Leaks in an acid valve cabinet run down its sloping floor. At the low end we need a well in which a small leak stands deep enough for float switches.

Datum: the floor's underside, at the centre of its opening.

- Floor: polypropylene, 10 mm thick, with a round-ended opening 88.2 mm front to back and 38.2 mm wide. Liquid must enter without a step.
- Floats: two, 22 mm in diameter, 52 mm apart front to back. One warns before 50 ml has gathered, the other trips before 75 ml, both within the well.
- Drain valve at the rear: polypropylene, with a 21.3 mm fusion spigot 16 mm long and a 9 mm bore. Its outlet reaches 21 mm below the spigot's axis. The valve is turned by hand with about 1 N m.
- Room: the cabinet's lower edge is 48 mm down, its right wall 25 mm from the centre.
- Hydrofluoric acid, peroxide or ammonia water, 15 to 40 °C.
- Yearly need: 40.

A float needs depth, so the well has to be narrow. Its cavity is a round-ended slot of 80 × 30 mm, which leaves about 3 mm round the two floats. On that 2,207 mm² a leak of 50 ml stands 50,000 / 2,207 = 23 mm deep, and 75 ml stands 34 mm, before the floats displace any. The slot is 42 mm deep from the floor's upper face, so both levels lie inside it.

The well is milled from one polypropylene block. Its only joint below the floor is the one fused to the valve, and it welds to the floor. A spigot with a 4 mm wall fills the floor's opening and ends flush on top.

The valve's outlet must stay above the cabinet's edge, so its axis can lie at most 27 mm down; I put it at 26.5 mm. A 12 mm bore there reaches 0.5 mm below the cavity's bottom, so liquid runs into it. But the valve's own 9 mm bore reaches only 26.5 + 4.5 = 31 mm down, and the cavity's bottom lies at 32 mm. So 1 mm, or about 2 ml of acid, stays in the well when the valve is opened. After a leak, flush the well with plenty of water through the open valve, and still treat what stays as acid. The rear end is 22 mm thick, for the 16 mm fusion socket and 6 mm behind it. The front and side walls are 7 mm, the bottom 10 mm.

CAD program (build123d, mm):

```python
"""Sump well."""

from build123d import *

WALL = 10
WELL_W = 30
WELL_L = 80
WELL_DEPTH = 42
WELL_SPIGOT, WELL_WALL, WELL_END, WELL_H, WELL_R = 4, 7, 22, 42, 6  # its wall in the floor, under the floor and at the valve
SUMP_WAY, SUMP_DROP = 12, 26.5  # the way out lies a little lower than the well's bottom
PIPE_HALF, PIPE_SOCKET_L = 21.34, 16  # 1/2 inch PP pipe and its fusion socket
FUSION_FIT = 0.1
CUT = Mode.SUBTRACT


def pointing(origin, way):
    """A place whose z runs along way."""
    return Plane(origin=origin, z_dir=way).location


def well_outline(z, wall):
    """The well seen from above, so much larger all round, drawn at height z."""
    with BuildSketch(Plane.XY.offset(z)) as outline:
        SlotOverall(WELL_L + 2 * wall, WELL_W + 2 * wall, rotation=90)
    return outline.sketch


with BuildPart() as well:
    with BuildSketch():
        with Locations((0, (WELL_END - WELL_WALL) / 2)):
            RectangleRounded(WELL_W + 2 * WELL_WALL, WELL_L + WELL_WALL + WELL_END, WELL_R)
    extrude(amount=-WELL_H)
    extrude(well_outline(0, WELL_SPIGOT), amount=WALL)
    extrude(well_outline(WALL, 0), amount=-WELL_DEPTH, mode=CUT)
    with Locations(pointing((0, WELL_L / 2 + WELL_END, -SUMP_DROP), (0, 1, 0))):
        CounterBoreHole(SUMP_WAY / 2, (PIPE_HALF - FUSION_FIT) / 2, PIPE_SOCKET_L, WELL_END + 3)

result = well.part
```
